This plate is both the outer web of a guided vehicle's right-hand beam and its visible side; 30 a year. Y counts from mid-length, Z from the floor. The top flange's underside is at Z 375, the cut body corners start at Y ±4440, and below Z 100 the side runs on to ±4500. It carries 20 kN of shear. It must take:
a battery isolator, 70 mm square, at Y 1800, Z 285, with M5 screws on a 90 mm square;
M22 lamps at Y -780 and 1480, Z 325;
M6 bumper screws at Z 65, every 600 mm from Y ±120 to ±4320, and M6 corner screws passing through at ±4465;
a hatch with M5 screws at Y -4375 and -3695, Z 137 and 238;
crane hooks at Y -2190 and 2640, 12.5 kN each;
air for the drive bays, which run from Y ±2165 to ±3175; beyond them, out to ±3755, caster wheels swing 10 mm behind the plate.

One 8 mm S355 plate serves as web and skin, so the vehicle needs no separate side panels. It reaches from Z 40 to the flange at 375, and its lower band runs on under the cut corners.

The openings are kept apart along the length. The deepest in the loaded span are the hook holes, 140 wide and 95 high, which leave 240 mm of web: 20,000 / (240 x 8) = 10 MPa in shear. Their tops stop 10 mm under the flange, so the hook's pull goes almost straight into it. Air enters through rows of 14 mm slots with 8 mm bars between, placed clear of the hook holes. Eight groups at each end feed the drive bays, and the last slot ends at Y ±3157. Further out a slot would miss the bays and could crush a finger: a caster wheel swings past 18 mm behind the plate's outer face, where a 14 mm slot needs 120 mm (ISO 13857). The same wheels swing behind the left beam's web, so its designer is asked to leave out the four groups at Y ±3402 and ±3550 there too.

The isolator gets a 72 mm square opening, 1 mm clear all round, with rounded corners. Everything is laser-cut flat; the threads are drilled and tapped once the frame is welded.

The part in CadQuery (millimetres):

```python
"""Isolator web."""

import cadquery as cq

END = 4500
CORNER = 60
DECK = 400
DECK_T = 5
WEB_T = 8
BULK_T = 10
PLATE_T = 20
TOP = DECK - DECK_T
UNDER = TOP - PLATE_T
SKIRT = 40
SHELF = 100
VENT_Y, VENT_Z, VENT_SLOT, VENT_PITCH, VENT_ROWS = 2940, 190, 14, 22, 4
VENTS = [(54, 54), (122, 54), (190, 54), (462, 125), (610, 125)]  # offset from the group's middle, width
LIFT_Y, LIFT_Z, LIFT_W = (-2190, 2640), (270, 365), 140
LAMP_Y, LAMP_Z = (-780, 1480), 325
ISOLATOR_Y = 1800
ISOLATOR_Z = 285
ISOLATOR_W = 70
ISOLATOR_BOLTS = 90
HATCH_Y = (-4390, -3680)
HATCH_Z = (115, 260)
HATCH_SCREWS = [(y, z) for y in (HATCH_Y[0] + 15, HATCH_Y[1] - 15) for z in (HATCH_Z[0] + 22, HATCH_Z[1] - 22)]
BUMPER_Z = 65
SIDE_EDGE = END - CORNER
SIDE_CARRIER_HOLES = [k * 600 for k in (-3.5, -2.5, -1.5, -0.5, 0.5, 1.5, 2.5, 3.5)]
CORNER_BOLT = 35  # from the body's corner to the two screws of a contact corner
CASTER_Y = 3470
WELL = 290
WELL_IN = CASTER_Y - WELL
WELL_OUT = CASTER_Y + WELL
NOSE_START = WELL_OUT + BULK_T / 2
CLEAR = {3: 3.4, 4: 4.5, 5: 5.5, 6: 6.6, 8: 9, 10: 11, 12: 13.5, 16: 17.5}
BOTH = (-1, 1)


def grid(along, across=None):
    """The corners of a rectangle about the origin."""
    return [(i * along / 2, j * (across or along) / 2) for i in BOTH for j in BOTH]


def span(y0, y1, z0, z1):
    """A block as thick as the web, between coordinates."""
    return cq.Workplane("YZ").center((y0 + y1) / 2, (z0 + z1) / 2).rect(y1 - y0, z1 - z0).extrude(WEB_T)


def make_outer_web():
    # for the lifting hooks
    eye = span(-LIFT_W / 2, LIFT_W / 2, *LIFT_Z)
    eye = eye.edges("|X").edges("<Z").fillet(65)
    eye = eye.edges("|X").edges(">Z").fillet(10)

    web = (
        cq.Workplane("YZ")
        .polyline([
            (-END, SKIRT), (END, SKIRT), (END, SHELF), (SIDE_EDGE, SHELF),
            (SIDE_EDGE, UNDER), (-SIDE_EDGE, UNDER), (-SIDE_EDGE, SHELF), (-END, SHELF),
        ])
        .close()
        .extrude(WEB_T)
    )
    for offset, width in VENTS:  # none beyond WELL_IN, where a caster wheel would crush a finger
        slots = [
            (end * (VENT_Y + way * offset), VENT_Z + (row - (VENT_ROWS - 1) / 2) * VENT_PITCH)
            for end in BOTH
            for way in BOTH
            if VENT_Y + way * offset < WELL_IN
            for row in range(VENT_ROWS)
        ]
        web = web.pushPoints(slots).slot2D(width, VENT_SLOT).cutBlind(WEB_T)
    hatch = span(HATCH_Y[0] + 35, -NOSE_START - 5, HATCH_Z[0] + 15, HATCH_Z[1] - 15)
    web = web.cut(hatch.edges("|X").fillet(15))
    for y in LIFT_Y:
        web = web.cut(eye.translate((0, y, 0)))

    return (
        web
        .pushPoints([(y, LAMP_Z) for y in LAMP_Y]).circle(22 / 2).cutBlind(WEB_T)
        .pushPoints(HATCH_SCREWS).circle(5 / 2).cutBlind(WEB_T)
        .pushPoints([(end * SIDE_EDGE / 2 + y, BUMPER_Z) for end in BOTH for y in SIDE_CARRIER_HOLES])
        .circle(6 / 2).cutBlind(WEB_T)
        .pushPoints([(end * (END - CORNER_BOLT), BUMPER_Z) for end in BOTH])
        .circle(CLEAR[6] / 2).cutBlind(WEB_T)
    )


window = (
    cq.Workplane("YZ")
    .center(ISOLATOR_Y, ISOLATOR_Z)
    .rect(ISOLATOR_W + 2, ISOLATOR_W + 2)
    .extrude(WEB_T)
    .edges("|X")
    .fillet(10)
)
result = (
    make_outer_web()
    .cut(window)
    .pushPoints([(ISOLATOR_Y + y, ISOLATOR_Z + z) for y, z in grid(ISOLATOR_BOLTS)])
    .circle(5 / 2)
    .cutBlind(WEB_T)
)
```
